We need the working surface of a robot vacuum's roller: it beats dirt off hard floors and short rugs and leads it to a 60 mm wide suction duct near the middle. 100,000 a year.

Datum: the roller's middle, along its axis.
- It goes on a plastic core, 20 mm across, from -80 to +76.5 mm. Seven ribs, each 2 mm wide, carry the sleeve, one every 22.4 mm up to the core's free end. Two opposite grooves, 3.2 mm wide and 2 mm deep, run through them. At -80 the core ends in a 30 mm flange.
- At the other end a bearing boss, 12.4 mm across, stands still from 78.1 to 82.3 mm, where a fixed plate begins. Keep hair from that bearing.
- The floor is 20 mm below the axis; the chamber's radius is 21.5 mm. The duct opens from -34.5 to +25.5 mm. A fixed frame lies 15.5 mm below the axis; it is open from -81 to +79 mm, but for a bar, 2 mm wide, that crosses under the middle.

Seen from the free end, it turns counterclockwise at 1,300 rpm with up to 0.1 N m, among grit and crumbs. Owners pull hair off by hand.

Soft blades give way to crumbs and let hair be pulled off. Silicone stays supple and is moulded round a mandrel, in segments that part along the blade tips.

Four blades reach a radius of 20.3 mm. They wipe the floor with 0.3 mm of overlap and clear the chamber by 1.2 mm. Each thins from about 2.5 mm at its root to 1.3 mm at the tip. They start 2 mm from the middle, which clears the bar by 1 mm, end at 77.5 mm, 1.5 mm short of the frame, and slant 0.1 mm a millimetre, mirrored on the two halves. Their outer ends lead, so this chevron pushes dirt toward the duct. The blades bend at every turn, and silicone tears from sharp corners, so a radius of 1 mm runs along both sides of each root. The short corners across the blades' ends are still sharp in the model below. Bending pulls these open too, on the blade's stretched side, so a tear would start there: before it is made, they need the same radius. It reaches only 13 mm from the axis, so it passes above the bar.

The tube is 2.2 mm thick, with a bore of 19.6 mm, which is 0.4 mm under the core. A moulded silicone bore of this size scatters by about 0.2 mm each way, so every sleeve is still at least 0.2 mm tight. At 0.08 mm under the core some would sit loose, and one that creeps 1 mm toward the free end brings its blades onto the bar. The blades' tips are moulded at a radius of 20.3 mm: the stretch lifts them by about 0.15 mm over the ribs, but hardly between them. Over the ribs they thus overlap the floor by 0.45 mm and still clear the chamber by 1 mm. Two keys, 3 mm wide and 1.7 mm high, take the torque: 0.1 N m at 9.1 mm, the middle of their flanks, is 11 N between them.

The sleeve is 160 mm long. At the free end it covers the bearing boss by 1.9 mm, which alone would leave 3.6 mm open round the boss. An inward lip there, 1.5 mm thick, with a bore of 13.4 mm, leaves 0.5 mm: a stray hair can still creep in, but a tuft can't. With two ends alike, the sleeve could also go on the wrong way round, and the chevron would drive dirt outward. The lip stops a turned sleeve at the core's end, as it would have to stretch by half to pass. The mandrel leaves by the other end.

The part in FreeCAD (millimetres):

```python
"""Roller sleeve. Rubber blades in a chevron, which leads the dirt to the middle; along z from there, toward the free end."""

import math
import FreeCAD as App
import Part
from FreeCAD import Vector

GRIP = 0.4  # a moulded silicone bore scatters by 0.2 each way
PLAY = 0.2  # half of it keeps each key off its groove's floor
ROLLER_R = 20.3
CORE_D = 20.0
ROLLER_X = (-75.5, 84.5)
BLADES = 4
KEY_W = 3.0
KEY_H = 2.0
BLADE_Z, BLADE_SKEW = (2.0, 77.5), 0.1  # to each side of the roller's middle; mm sideways a mm along
ROOT_R = 1.0  # along the blades' roots, against tearing
LIP_T, LIP_BORE = 1.5, 13.4  # at the free end: keeps hair from the bearing, and the sleeve from going on turned

Z = Vector(0, 0, 1)


def bare(z0, z1):
    """Cuts the blades to length, 0.05 into the tube so that nothing of them stays."""
    base = Vector(0, 0, z0)
    return Part.makeCylinder(ROLLER_R + 1, z1 - z0, base).cut(Part.makeCylinder(CORE_D / 2 + 1.95, z1 - z0, base))


def sleeve_bore(z0, z1):
    bore = Part.makeCylinder((CORE_D - GRIP) / 2, z1 - z0, Vector(0, 0, z0))
    key_h = 2 * KEY_H - PLAY
    for side in (1, -1):
        bore = bore.cut(Part.makeBox(KEY_W, key_h, z1 - z0, Vector(-KEY_W / 2, side * CORE_D / 2 - key_h / 2, z0)))
    return bore


half, r, (start, end) = (ROLLER_X[1] - ROLLER_X[0]) / 2, CORE_D / 2, BLADE_Z

# runs the tube's whole half at first, so that the radii at its root end on flat faces
corners = [(r - 2, -1.5), (ROLLER_R + 1, -0.6), (ROLLER_R + 1, 0.6), (r - 2, 1.5)]
y0 = BLADE_SKEW * (-1 - half / 2)
points = [Vector(x, y + y0, -1) for x, y in corners]
section = Part.Face(Part.makePolygon(points + points[:1]))
blade = section.extrude(Vector(0, BLADE_SKEW, 1) * (half + 2))
blade = blade.common(Part.makeCylinder(ROLLER_R, half).rotated(Vector(), Z, 180))

blades = [blade.rotated(Vector(), Z, 45 + i * 360 / BLADES) for i in range(BLADES)]
sleeve = Part.makeCylinder(r + 2, half).multiFuse(blades).removeSplitter()

roots = []
for e in sleeve.Edges:
    mid = e.valueAt((e.FirstParameter + e.LastParameter) / 2)
    if abs(math.hypot(mid.x, mid.y) - r - 2) < 0.01 and 1 < mid.z < half - 1 and abs(mid.y) > 1:  # without the tube's seam, at y = 0
        roots.append(e)
sleeve = sleeve.makeFillet(ROOT_R, roots)

sleeve = sleeve.cut(bare(-1, start)).cut(bare(end, half + 1))
sleeve = sleeve.fuse(sleeve.mirror(Vector(), Z)).removeSplitter()
sleeve = sleeve.cut(sleeve_bore(-half, half - LIP_T))
sleeve = sleeve.cut(Part.makeCylinder(LIP_BORE / 2, 2 * half, Vector(0, 0, -half)))

result = sleeve
Part.show(result)
```
